Under the front of a self-charging cart, a carrier for two sprung charge contacts has to hang midway between the side rails, and this part bridges the gap. The rails are 20 mm wide with their middles 390 mm apart, and have slots for M5 nuts along their level undersides; the carrier, 44 mm long and 76 wide, has two 4.5 mm holes 62 mm apart across the cart, and a clip for the camera's lead, with one 4.5 mm hole, sits 104 mm to the right of the middle and 15 mm ahead of it. At the dock the contacts push up with at most 22 N together and have a joint stiffness of 6.7 N/mm, most of which the support must not give away; 100 a year are needed, for dry indoor floors.

Stiffness decides the thickness, as 22 N breaks nothing. A flat 5052 plate, 50 mm wide and 5 thick on a 390 mm span, has 48EI/L³ = 29 N/mm, over four times the contacts' own. At 3 mm it would have 6.4 N/mm, and would yield as much as the contacts do.

The plate is 410 mm long, out to the rails' outer faces. Two M5 screws at each end, 30 mm apart, keep it from swivelling. The 50 mm width also backs the whole carrier.

The 5 mm thickness gives an M4 thread seven turns, so the three holes for carrier and clip are tapped straight into the plate and need no nuts above it. The outline and the M5 holes are laser-cut; there is nothing to bend. It is then drilled and tapped.

CAD program (OpenSCAD, mm):

```openscad
// Cross-member.

$fn = 96;

POST = 40;
RAIL = 20;
SHORT = 350;
PY = (SHORT + POST) / 2;
CLEAR_5 = 5.5;
PLATE_T = 5;
LEAD_CLIP_ARM = 9;
CROSS_W = 50;
CROSS_PITCH = 30;
CROSS_CLIP_X = -15;
BLOCK_SCREW_Y = 31;
BOX_W = 2 * PY + RAIL;
CAMERA_Y = 95;
CORNER_R = 2;
TAP_D = 4;
SIDES = [-1, 1];
CROSS_SCREWS = [for (sx = SIDES, sy = SIDES) [sx * CROSS_PITCH / 2, sy * PY]];
CROSS_CLIP = [CROSS_CLIP_X, CAMERA_Y + LEAD_CLIP_ARM];
CROSS_TAPS = [CROSS_CLIP, for (s = SIDES) [0, s * BLOCK_SCREW_Y]];
eps = 0.01;

module cross_member_plan() {
    difference() {
        offset(r = CORNER_R)
            square([CROSS_W - 2 * CORNER_R, BOX_W - 2 * CORNER_R], center = true);
        for (p = CROSS_SCREWS)
            translate(p)
                circle(d = CLEAR_5);
    }
}

module member() {
    difference() {
        linear_extrude(height = PLATE_T)
            cross_member_plan();
        for (p = CROSS_TAPS)
            translate([p[0], p[1], -eps])
                cylinder(d = TAP_D, h = PLATE_T + 2 * eps);
    }
}

member();
```
